- Closes the rear of a robot arm's joint module over its circuit board. In some places the module hangs from a bracket by this end, and the arm below hangs on it.
- Carrier in front: 70 mm across, spigot 56.96 × 2.5, with eight through holes on a 62 circle at 22.5° and every 45° on. The M3 threads lie in the housing beyond.
- Board: 56 mm, with a tongue under each plug that reaches 31 mm from the axis; its back is 4.1 mm behind the carrier's face. Two flat plugs enter it radially, 15 wide at 0° and 13 wide at 45°. Behind it a 1.2 mm cable and a 4 mm lead run from the rim to the axis, their middles 8.3 and 7.4 behind the carrier's face.
- Bracket: flat, with four M3 screws on the 62 circle, at 22.5° and every 90° on, and two 3 mm dowel holes, 5.5 deep, on a 64 circle at 90° and 270°.
- Load when hung: 57 N m peak twist, about 40 N m bending. The angle must not slip.
- 500 a year.

As a lid it could be thin, but the hung arm's load passes through it, so it's turned from 6061 bar with a 6.5 mm wall between a 57 mm bore and the 70 mm outside.

It's 11.5 mm long. The end wall is 2 mm, which leaves 9.5 mm inside, just enough for the board and the lead behind it, which reaches 9.4 mm. There is a 12 mm hole on the axis.

Four of the eight holes are countersunk: their screws hold the module together on the bench and lie flush under a bracket. The other four are plain and take the bracket's screws, which reach the housing, so they only squeeze the cap.

Two reamed 3 mm holes on a 64 circle take dowels that stop it slipping on the bracket: 57 / 0.064 = 890 N each, or 126 MPa of shear in a steel pin. The carrier has no dowel holes, so there friction passes the twist on. Tightened to 1.2 N m, the eight M3 screws clamp with about 2 kN each, and at a friction of 0.15 they hold 8 × 2000 × 0.15 × 0.031 = 74 N m. Two windows, each 1 mm wider than its plug, are milled in the wall.

CAD program (FreeCAD, mm):

```python
"""Module cap. z = 0 is the module's output face; the carrier's face lies at Z_CAP, and what is behind it has a lower z."""

import math
import FreeCAD as App
import Part
from FreeCAD import Vector

CLEAR = {2: 2.4, 2.5: 2.9, 3: 3.4, 4: 4.5, 5: 5.5, 6: 6.6, 8: 9}
MODULE_L, BODY_D, REAR_PCD = 82, 70, 62
Z_CAP = -70.5
STATOR_D = 57
SOCKETS = [(0, 15), (45, 13)]
CASE_ANGLES = (90, 270)
CAP_DOWEL_PCD = 64


def polar(r, angle):
    return r * math.cos(math.radians(angle)), r * math.sin(math.radians(angle))


def circle_of(pcd, angles, z=0):
    """Places on a bolt circle. A screw or a hole goes in along +z."""
    return [Vector(*polar(pcd / 2, a), z) for a in angles]


def every(count, start=0):
    return [start + 360 * k / count for k in range(count)]


def block(x0, x1, y0, y1, z0, z1):
    return Part.makeBox(x1 - x0, y1 - y0, z1 - z0, Vector(x0, y0, z0))


def turned(profile):
    """The solid of a half section: diameter, z."""
    points = [Vector(d / 2, 0, z) for d, z in profile]
    face = Part.Face(Part.makePolygon(points + points[:1]))
    return face.revolve(Vector(0, 0, 0), Vector(0, 0, 1), 360)


def drill(part, spots, d, depth, cone=0):
    """Through holes in the part being built. cone: countersink."""
    mouth = [(cone, 0), (d, (cone - d) / 2)] if cone else [(d, 0)]
    tool = turned([(0, 0), *mouth, (d, depth), (0, depth)])
    return part.cut([tool.translated(spot) for spot in spots])


part = turned([(STATOR_D + 0.6, Z_CAP), (BODY_D - 1, Z_CAP), (BODY_D, Z_CAP - 0.5), (BODY_D, 0.3 - MODULE_L), (BODY_D - 0.6, -MODULE_L), (13, -MODULE_L), (12, 0.5 - MODULE_L), (12, 2 - MODULE_L),
               (STATOR_D, 2 - MODULE_L), (STATOR_D, Z_CAP - 0.3)])
part = drill(part, circle_of(REAR_PCD, every(4, 67.5), -MODULE_L), CLEAR[3], MODULE_L + Z_CAP, cone=6.72)
part = drill(part, circle_of(REAR_PCD, every(4, 22.5), -MODULE_L), CLEAR[3], MODULE_L + Z_CAP)
part = part.cut([block(20, 40, -width / 2 - 0.5, width / 2 + 0.5, 2 - MODULE_L, Z_CAP).rotated(Vector(0, 0, 0), Vector(0, 0, 1), angle) for angle, width in SOCKETS])
part = drill(part, circle_of(CAP_DOWEL_PCD, CASE_ANGLES, -MODULE_L), 3, MODULE_L + Z_CAP)

result = part.removeSplitter()
Part.show(result)
```
